- Two of these, one each side of a ring of magnets, hold magnetic fluid against a turning sleeve. Each must hold half of 3.8 bar.
- Heights in mm from the face toward the magnets; 25 of height is free.
- Sleeve: 105, plain, 800 rpm. At worst it runs 0.13 off centre.
- Magnets: twenty discs of 15 on a 126 circle, 3.8 mWb in all, pulling with 1.7 kN. The shoe must be let down onto them and drawn off again.
- Housing bore: 145 H6. Cooling water enters and leaves it at 12.5, in a groove from 8 to 17, and may not escape past the shoe. Other grooves touch the shoe's ends, below 0.5 and above 23.5.
- Fluid: 50 kA/m, to stay under 80 °C.
- Solvent vapour, no plating. 240 a year.

The shoe has to lead flux and stay bare in vapour, so it is 430 stainless, turned.

A gap of 0.15 keeps clear of the sleeve at its worst. Sixteen teeth, 0.5 wide at a pitch of 1.6, fill the 25 of height. If all the flux went through them, they would see 3.8 mWb / 2,640 mm² = 1.4 T. I estimate 0.13 bar a tooth when warm and 0.07 off centre, or 2.1 bar against 1.9. At 0.13 off centre the widest gap grows from 0.22 to 0.28 and the field weakens about in step: 0.13 × 0.22 / 0.28 = 0.10 bar a tooth, or 1.6 bar. The shoe then falls 0.3 bar short, and I find no cure within the brief. A smaller gap would let the sleeve touch, as only 0.02 is left at its worst. Twenty teeth, 0.4 wide at a pitch of 1.25, would see the same 1.4 T, but over their narrower grooves the field at the widest gap drops by some 45% instead of 55%: 20 × 45 = 900 against 16 × 55 = 880, so next to nothing is gained. The lead engineer has to choose before any shoes are made: a sleeve guided to within 0.07 of centre, for the 2.1 bar above, or a fluid of 65 kA/m, for 1.6 × 65 / 50 = 2.1 bar, which is thicker and runs warmer. I advise the first. The worst case is to be tested either way. The grooves are 1.5 deep, ten gaps, so the field drops between teeth.

Water runs in a channel 5 wide and 5 deep at mid height. O-ring grooves at 4 and 21 shut it in and stay clear of the bore's own grooves.

Four M6 holes in the far face take the jig's screws, 425 N each. The rim, 144.97, is ground in one holding with the teeth, so the fit in the bore centres them.

CAD program (CadQuery, mm):

```python
"""Pole shoe. Its underside faces the magnets."""

import cadquery as cq

EDGE = 0.5  # chamfer on plain edges
TAP_DRILL = {6: 5, 8: 6.8, 10: 8.5}
BEARING_OD = 145
POLE_GLAND_D = 141.1
POLE_GLAND_W = 3.15
BORE_D = BEARING_OD
SHOE_H, SHOE_D = 25, BORE_D - 0.03  # g6 in the housing's H6 bore, both ground
LAND_D, GAP = 105, 0.15
TEETH, TOOTH_W, GROOVE_W, GROOVE_DEPTH = 16, 0.5, 1.1, 1.5  # 0.28 bar a tooth; warm, 0.13 at 0.07 off centre and 0.10 at 0.13 off
CHANNEL_D, CHANNEL_W = 135, 5  # cooling water
POLE_GLAND_Z = (4, SHOE_H - 4)
JACK_CIRCLE, JACK_THREAD, JACKS, JACK_TAP_H, JACK_DRILL_H = 122, 6, 4, 9, 12  # to lower and pull a shoe by
TOOTH_D = LAND_D + 2 * GAP
ROOT_D = TOOTH_D + 2 * GROOVE_DEPTH
TOOTH_PITCH = TOOTH_W + GROOVE_W
FIRST_TOOTH = (SHOE_H - TEETH * TOOTH_PITCH + GROOVE_W) / 2


def annulus(bore, outside, z=0):
    return cq.Workplane("XY", origin=(0, 0, z)).circle(outside / 2).circle(bore / 2)


shoe = (
    annulus(ROOT_D, SHOE_D).extrude(SHOE_H)
    .faces("<Z or >Z").edges(cq.selectors.RadiusNthSelector(-1)).chamfer(EDGE)
)
shoe = shoe.cut(annulus(CHANNEL_D, BORE_D, SHOE_H / 2).extrude(CHANNEL_W / 2, both=True))
for z in POLE_GLAND_Z:
    shoe = shoe.cut(annulus(POLE_GLAND_D, BORE_D, z).extrude(POLE_GLAND_W / 2, both=True))
for i in range(TEETH):
    shoe = shoe.union(annulus(TOOTH_D, ROOT_D, FIRST_TOOTH + i * TOOTH_PITCH).extrude(TOOTH_W))
for diameter, depth in ((JACK_THREAD, JACK_TAP_H), (TAP_DRILL[JACK_THREAD], JACK_DRILL_H)):
    shoe = (
        shoe.faces(">Z").workplane(origin=(0, 0, SHOE_H))
        .polarArray(JACK_CIRCLE / 2, 0, 360, JACKS)
        .hole(diameter, depth)
    )

result = shoe
```
